We need the dark air grille that fills a band across the front bezel of a laboratory instrument, 400 a year. In mm: x forward from the bezel's back edge, y from the middle (positive to the left, seen from in front), z from the bench.
- Bezel opening: z 95 to 163, across the front and round both sides, back to x 44.
- Lie flush with the bezel. Its front is upright here, crowned to radius 1400, with its middle at x 84. Its sides are 500 apart at x 0 and lean in 3°; the front corners have radius 8.
- Five upright straps, 6 wide, at y 0, ±72 and ±144, carry the grille. They lie 3.6 behind the outer face.
- Pass at least the 75 cm² of air opening in the wall behind.
- Power button, 24 square with 2 mm corner radii, moving freely: y 186, z 113.
- Lamp block to be held, with square corners, 20 wide and 12 high: y 186, z 146.

The grille has to continue a curved, drafted bezel, so it is thermoformed in ABS to the same shape, then trimmed and slotted on a router. That suits 400 a year, and the 3° on the sides lets it off the form. The wall is 3.6 mm, so its back lands on the straps.

It is 67 mm high in a 68 mm opening, which leaves a 0.5 mm gap above and below, and 0.5 mm at the rear edges.

Eight rows of 4 mm slots stand at 8 mm pitch. The 3 mm webs between them fall on the five straps, so the straps cover little of the opening and back up the long bars. Clear of the straps, the 32 slots between the outer ones alone open 32 x 2.64 = 84 cm², more than the wall behind. The outermost slots run round the corners and stop 3.5 mm before the rear edge.

A 42 mm wide land stays whole for the controls. The button's window is 25.5 mm square, 0.75 mm clear all round. The lamps' window is also 25.5 mm wide, so its 2.5 mm corner radii clear their square corners.

The model, in CadQuery:

```python
"""Grille. x is 0 at the bezel's back edge and negative forward; y is positive to the left, seen from in front, and z is up from the bench."""

import math
import cadquery as cq


def row(count, pitch, middle=0):
    return [middle + (i - (count - 1) / 2) * pitch for i in range(count)]


WIDTH = 500
SIDE = WIDTH / 2
BEZEL_DEPTH, CROWN_R, BEZEL_WALL, BEZEL_R = 84, 1400, 3.6, 8
DRAFT = 3  # on the bezel's sides
SLOT_END = -44
WEB = 3
WEBS = row(5, 72)
GRILLE_Z, GRILLE_H, GRILLE_SLOT, GRILLE_PITCH = 129, 68, 4, 8
PANEL_Y, PANEL_W, BUTTON, BUTTON_Z, LAMP_Z, LAMP_T = 186, 42, 24, 113, 146, 4


def bezel_form(inset):
    """The solid under the bezel's outer face, or under a face that lies inset below it, at the grille's height."""
    height = GRILLE_H - 1
    base = cq.Workplane("XY", origin=(0, 0, GRILLE_Z - height / 2))
    back, front = SLOT_END - 0.5, -100
    y_back, y_front = (SIDE - inset + x * math.tan(math.radians(DRAFT)) for x in (back, front))
    crown = base.center(CROWN_R - BEZEL_DEPTH, 0).circle(CROWN_R - inset).extrude(height)
    return (
        base.polyline([(back, -y_back), (back, y_back), (front, y_front), (front, -y_front)])
        .close()
        .extrude(height)
        .intersect(crown)
        .edges("|Z")
        .edges("<X")
        .fillet(BEZEL_R - inset)
    )


def slot_runs(blank):
    """(y0, y1) of the slots between the webs; blank is the stretch that stays whole."""
    lands = sorted([(y - WEB / 2, y + WEB / 2) for y in WEBS] + [blank])
    ends = [-SIDE - 5, *(y for land in lands for y in land), SIDE + 5]
    return list(zip(ends[::2], ends[1::2]))


GRILLE_RUNS = slot_runs((PANEL_Y - PANEL_W / 2, PANEL_Y + PANEL_W / 2))
GRILLE_WINDOWS = [(BUTTON + 1.5, BUTTON + 1.5, BUTTON_Z), (BUTTON + 1.5, 3 * LAMP_T + 0.1, LAMP_Z)]

grille = bezel_form(0).cut(bezel_form(BEZEL_WALL))

for y0, y1 in GRILLE_RUNS:
    louvres = (
        cq.Workplane("YZ", origin=(SLOT_END - 4, 0, 0))
        .pushPoints([((y0 + y1) / 2, z) for z in row(8, GRILLE_PITCH, GRILLE_Z)])
        .slot2D(y1 - y0, GRILLE_SLOT)
        .extrude(-BEZEL_DEPTH)
    )
    grille = grille.cut(louvres)

for w, h, z in GRILLE_WINDOWS:
    window = (
        cq.Workplane("YZ")
        .center(PANEL_Y, z)
        .rect(w, h)
        .extrude(-BEZEL_DEPTH)
        .edges("|X")
        .fillet(2.5)
    )
    grille = grille.cut(window)

result = grille
```
